Two axes of a camera head use the same worm drive, so we need 400 of its bodies a year. The body holds a stepper motor, the worm on its shaft and the worm's far bearing in line.

Measure from the motor's mounting face, along the worm's axis. The motor is NEMA 17: pilot 22, four M3 on 31 mm. The worm is 16 mm across at most. The far bearing is 22 mm outside and 7 wide, with a flange 25 by 1.5 whose inner side sits at 57. A keeper over it needs two M3 threads, 16.5 to each side. The wheel, 53.5 across, is centred 32 mm to one side of the worm, at 30.

On one axis the body bolts to one plate, 22 from the worm's axis; on the other it fits between two plates 44 apart, with the worm's axis midway. On the side away from the wheel, 24 from the worm's axis, the plates have M4 bolts at 12 and 42, and 4 mm dowels at 4 and 33. Knocks put 600 N of thrust on the worm, either way.

In-line bores and a fixed centre distance call for one solid piece, so I mill it from 6061 aluminium. Seen from the side it is a U: a 5 mm plate for the motor, an 8 mm web on the side away from the wheel, and a 6 mm lug for the bearing. It is 44 mm wide, to fill the space between the two plates.

The lug takes the thrust. 600 N at 17 mm from its weakest line, just past the middles of two tool holes, gives 10.2 N m, and 54 MPa on the 31.3 mm of width that the holes leave there. Those 7 mm holes let a key reach the motor screws behind the lug.

The bearing's seat is bored 0.01 under size for a press fit, and the pilot hole is 22.1. Bolts pass the web in 4.5 mm holes. The dowel holes are 4.05, close enough to hold the worm's mesh yet with room for the pair's pitch.

The part in build123d (millimetres):

```python
"""Worm carrier. In the motor's axes: a plate for the motor, a web, and a lug for the worm's far bearing."""

from build123d import *

MODULE = 1
TEETH = 50
WORM_D = 14
CENTRES = (MODULE * TEETH + WORM_D) / 2
MOUNT = 22  # from the wheel's middle to the plate that carries the drive
MOTOR_AT = 30
CARRIER_PLATE, CARRIER_LUG, CARRIER_WEB, CARRIER_REACH = 5, (51, 57), (20, 28), (21, 13.5)
CARRIER_PILOT = 22.1
CARRIER_SLIP = 4.05  # over its pairs of pressed dowels: room for their pitch, within the worm's backlash
CARRIER_BOLTS, CARRIER_DOWELS = ([(x, -CENTRES - sum(CARRIER_WEB) / 2) for x in row] for row in ((-12, 18), (-3, 26)))
WORM_BEARING = (8, 22, 7)
KEEPER = (42, 28, 4)
KEEPER_SCREW_X = 16.5
TIGHT = 0.01
STEPPER_P = 31
UP = (0, 0, 1)
RIGHT = (-1, 0, 0)
SIDES = (1, -1)  # one side, then the other
BELOW = (Align.CENTER, Align.CENTER, Align.MAX)


def on(way, *points):
    """Places whose z points along way: where a screw's head bears, or a hole begins."""
    return [Plane(p, (0, way[0], 0) if way[0] else (1, 0, 0), way).location for p in points]


def along(places, by):
    return [at * Pos(0, 0, by) for at in places]


def grid(dx, dy):
    return [(x * dx / 2, y * dy / 2) for x in (-1, 1) for y in (-1, 1)]


def holes(places, d, depth):
    with Locations(*places):
        Cylinder(d / 2, depth, align=BELOW, mode=Mode.SUBTRACT)


def outline(*corners):
    """A face through corners (x, y) or (x, y, radius)."""
    with BuildSketch() as shape:
        with BuildLine():
            Polyline([c[:2] for c in corners], close=True)
        make_face()
        for x, y, r in (c for c in corners if len(c) == 3):
            fillet(shape.vertices().sort_by_distance((x, y, 0))[0], r)
    return shape.sketch if shape.face().normal_at().Z > 0 else Sketch([-shape.face()])


motor = Plane((MOTOR_AT, -CENTRES, 0), UP, RIGHT).location
motor_holes = on(UP, *[(x, y, CARRIER_PLATE) for x, y in grid(STEPPER_P, STEPPER_P)])
keeper_holes = [Pos(s * KEEPER_SCREW_X, 0, CARRIER_LUG[1] + KEEPER[2]) for s in SIDES]
carrier_bolts = on(UP, *[(x, y, MOUNT) for x, y in CARRIER_BOLTS])
dowel_holes = [on((0, 0, s), *[(x, y, s * MOUNT) for x, y in CARRIER_DOWELS]) for s in SIDES]  # in the carrier's two sides

(near, far), (lug, end) = CARRIER_WEB, CARRIER_LUG
with BuildPart() as body:
    with BuildSketch(Plane.YZ):
        add(outline((CARRIER_REACH[0], 0), (CARRIER_REACH[0], CARRIER_PLATE), (-near, CARRIER_PLATE), (-near, lug),
                    (CARRIER_REACH[1], lug), (CARRIER_REACH[1], end), (-far, end), (-far, 0)))
    extrude(amount=MOUNT, both=True)
    holes([Pos(0, 0, CARRIER_PLATE)], CARRIER_PILOT, CARRIER_PLATE)  # NEMA 17
    holes([Pos(0, 0, end)], WORM_BEARING[1] - TIGHT, end - lug)
    holes(motor_holes, 3.4, CARRIER_PLATE)
    holes(along(motor_holes[::2], end - CARRIER_PLATE), 7, end - lug)  # for the key
    holes([motor.inverse() * at for at in carrier_bolts], 4.5, 2 * MOUNT)
    holes([motor.inverse() * at for at in dowel_holes[0]], CARRIER_SLIP, 2 * MOUNT)  # the dowels fix the centre distance
    holes(along(keeper_holes, -KEEPER[2]), 3, end - lug)

result = body.part
```
